Small pivots all over a robot hand turn on ground steel pins 2.49 mm thick, and each needs a bearing in an aluminium or steel wall 2.3 to 2.5 mm thick with a 4 mm reamed hole. In all places but one the next part is 0.5 mm from that wall, and it may rub on the bearing sideways, but never on the wall itself. Motion is slow, up to a quarter turn to and fro, greased and indoors, and the worst pivot puts 320 N on one bearing; the hand has fifteen of them, so 3,000 are needed a year.

With 0.75 mm between pin and hole, only a plain bush fits. Phosphor bronze runs well on ground steel at this slow rocking, and the part is turned from bar, with bore and seat cut in one chucking so that they are concentric.

It is 4.03 mm outside, so it stays put by its press fit, and its far end is tapered to start straight. Under the flange it is 2.3 mm long, as the thinnest wall is, so it never stands out on the other side.

The flange is 5 mm across and 0.4 mm thick. It stops the bush when it is pressed home, takes the side thrust, and leaves 0.1 mm of play in the 0.5 mm gap. Its bevelled rim helps it into a fork.

The 2.51 mm bore gives 0.02 mm of running clearance. Pressing the bush in closes the bore by 0.01 mm or more, so a hard ball is then pushed through to bring it back to 2.51 mm. It bears over 2.5 mm, so 320 N makes about 50 MPa, which the bronze stands at this slow motion.

CAD program (FreeCAD, mm):

```python
"""Short bush."""

import FreeCAD as App
import Part
from FreeCAD import Vector

PIVOT = 2.5  # nominal size; the pin is 0.01 under it and the bore 0.01 over
BUSH_BORE = PIVOT + 0.01
BUSH_SEAT, BUSH_PRESS = 4, 0.03
SHORT_BUSH = 2.3
FLANGE_D, FLANGE_T = 5, 0.4  # a bush is pressed home on its flange, which takes the end thrust
LEAD_IN, HOLE_LEAD_IN = 0.3, 0.2  # the second on holes under 3 mm


def turned(*profile):
    """Revolves (radius, z) corners about z."""
    points = [Vector(r, 0, z) for r, z in profile]
    face = Part.Face(Part.makePolygon(points + points[:1]))
    return face.revolve(Vector(0, 0, 0), Vector(0, 0, 1), 360)


length = SHORT_BUSH
flange = FLANGE_T

bore, outer, rim = BUSH_BORE / 2, (BUSH_SEAT + BUSH_PRESS) / 2, FLANGE_D / 2
ring = turned((bore, HOLE_LEAD_IN - flange), (bore + HOLE_LEAD_IN, -flange), (rim - HOLE_LEAD_IN, -flange), (rim, HOLE_LEAD_IN - flange), (rim, 0),
              (outer, 0), (outer, length - LEAD_IN), (outer - 0.15, length), (bore, length))

result = ring
Part.show(result)
```
